Six posts carry the load deck of a tracked carrier above its chassis. Each stands on a 40 mm square cross member whose top is 182 mm above the ground. Each ends under a flat pad, 110 x 48 mm, whose underside is at 440 mm. Two M8 bolts with 16 mm washers pass through the pad from below, 38 mm either side of its centre, and a spanner must reach them.

Deck and payload together weigh about 540 kg. On a 20 degree slope that also pushes each post sideways with 300 N at the top. The chassis twists under the posts when the machine stands on two diagonal wheels. Outdoor use; 1,800 a year.

The direct load is small: 540 kg over six posts is about 0.9 kN each, or 3 MPa. Bending decides the section. With 300 N at the top of a free post 258 mm high, the foot sees 77 N m, about 22 MPa in 40 x 40 x 2 tube.

The chassis twist is harder on it. I estimate the foot welds of the end posts just under yield then, which still has to be tested.

The 40 mm width matches the cross member, so the front and rear walls stand over its side walls. It also leaves 10 mm between post and washers. The post is S235 tube sawn square to 258 mm, with no holes, and is welded at both ends.

The part in CadQuery (millimetres):

```python
"""Deck post, upright on z = 0: its foot, which stands 182 mm above the ground."""

import cadquery as cq

PLATE_T = 4
MEMBER = 40
MEMBER_LOW = 142
MEMBER_TOP = MEMBER_LOW + MEMBER
POST_WALL = 2
DECK_Z = 480
DECK_T = 2
DECK_TUBE = 30
DECK_TUBE_Z = DECK_Z - DECK_T - DECK_TUBE / 2
DECK_LOW = DECK_TUBE_Z - DECK_TUBE / 2
POST_L = DECK_LOW - 2 * PLATE_T - MEMBER_TOP


def rounded_bar(w, h, r, length):
    return cq.Workplane("XY").rect(w, h).extrude(length).edges("|Z").fillet(r)


def box_section(w, h, wall, length):
    outer = rounded_bar(w, h, 2 * wall, length)
    inner = rounded_bar(w - 2 * wall, h - 2 * wall, wall, length)
    return outer.cut(inner)


post = box_section(MEMBER, MEMBER, POST_WALL, POST_L)

result = post
```
